Please draw the upper half of the clamp that holds a dome camera at the bow of an underwater vehicle. It also carries a sonar's shelf.

The camera is an anodised barrel of 120 mm diameter, about 1.5 kg. It lies in a half-round seat in a 20 mm thick beam, which stops 0.5 mm below the barrel's axis and has upward M6 threads 72 mm to either side. Measured from that axis, the shelf's underside is 48 mm up. The shelf starts 64 mm to starboard and has screw holes at 72 and 122 mm; the inner screw may run on down into the beam. The sonar on it weighs 1 kg and is centred 105 mm to starboard, and 28 mm aft of the middle of the beam's thickness. Count both weights double for a snatched lift. Fresh and sea water; 12 a year.

The barrel must be gripped without harm to its anodising, so the bridge is acetal. It is routed from 20 mm plate, as thick as the beam, and needs no tool of its own.

A band 10 thick arches over the 120 bore. The bridge stops 0.5 above the axis, so a gap of 1 mm to the beam lets the screws pull the clamp tight.

To port, a plain ear 35 high takes one M6 screw. To starboard the ear grows into an arm that reaches 134 out and ends level at 48, where the shelf lies on it. One long screw at 72 goes through shelf and bridge into the beam, and so does two jobs. The shelf's other screw, at 122, has a blind M6 thread in the top edge.

The doubled sonar weight, 20 N at 33 beyond the inner screw, bends the arm by less than 1 MPa even at its 24 mm deep tip. As the sonar sits 28 aft of the bridge's middle, it also twists the arm with 20 x 28 = 560 N mm, which adds about 0.3 MPa of shear there.

The part in CadQuery (millimetres):

```python
"""Camera bridge. Clamps the dome camera on the bow beam, and carries the sonar shelf.

The barrel's axis is the z axis, which points aft; x is to starboard and y is up.
"""

import cadquery as cq

SIDES = (-1, 1)
PITCH = {2: 0.4, 3: 0.5, 4: 0.7, 5: 0.8, 6: 1, 8: 1.25, 10: 1.5, 12: 1.75}
CLEAR = {2: 2.4, 3: 3.4, 4: 4.5, 5: 5.5, 6: 6.6, 8: 9, 12: 13}
SPLIT = 0.5  # each half of a clamp stops this far short of the middle
DECK_T = 20
SHELF_Z = 420
SHELF_SCREW = 122
SADDLE_WALL = 10
SADDLE_EAR = 35
CAMERA_Z = 372
CAMERA_D = 120


def tapped(plane, d, depth):
    """Blind tapped hole, drilled two pitches deeper."""
    thread = plane.circle(d / 2).extrude(depth, combine=False)
    drill = plane.circle(round(d - PITCH[d] + 0.01, 1) / 2).extrude(depth + 2 * PITCH[d], combine=False)
    return thread.union(drill)


BRIDGE_SCREW = CAMERA_D / 2 + 12

ear, top, end = BRIDGE_SCREW + 12, SHELF_Z - CAMERA_Z, SHELF_SCREW + 12

arms = (
    cq.Workplane("XY")
    .polyline([(-ear, 0), (ear, 0), (end, top - 24), (end, top), (0, top), (0, SADDLE_EAR), (-ear, SADDLE_EAR)])
    .close()
    .extrude(DECK_T)
)
below = (
    cq.Workplane("XY")
    .box(2 * end, 2 * ear, DECK_T, centered=(True, False, False))
    .translate((0, SPLIT - 2 * ear, 0))
)
screws = (
    cq.Workplane("XZ", origin=(0, 0, DECK_T / 2))
    .pushPoints([(s * BRIDGE_SCREW, 0) for s in SIDES])
    .circle(CLEAR[6] / 2)
    .extrude(-ear)
)

bridge = (
    cq.Workplane("XY")
    .circle(CAMERA_D / 2 + SADDLE_WALL)
    .extrude(DECK_T)
    .union(arms)
    .edges("|Z")
    .filter(lambda e: e.Center().y > 1 and abs(e.Center().x) < BRIDGE_SCREW)
    .fillet(6)
    .cut(cq.Workplane("XY").circle(CAMERA_D / 2).extrude(DECK_T))
    .cut(below)
    .cut(screws)
    .cut(tapped(cq.Workplane("XZ", origin=(SHELF_SCREW, top, DECK_T / 2)), 6, 17))
)

result = bridge
```
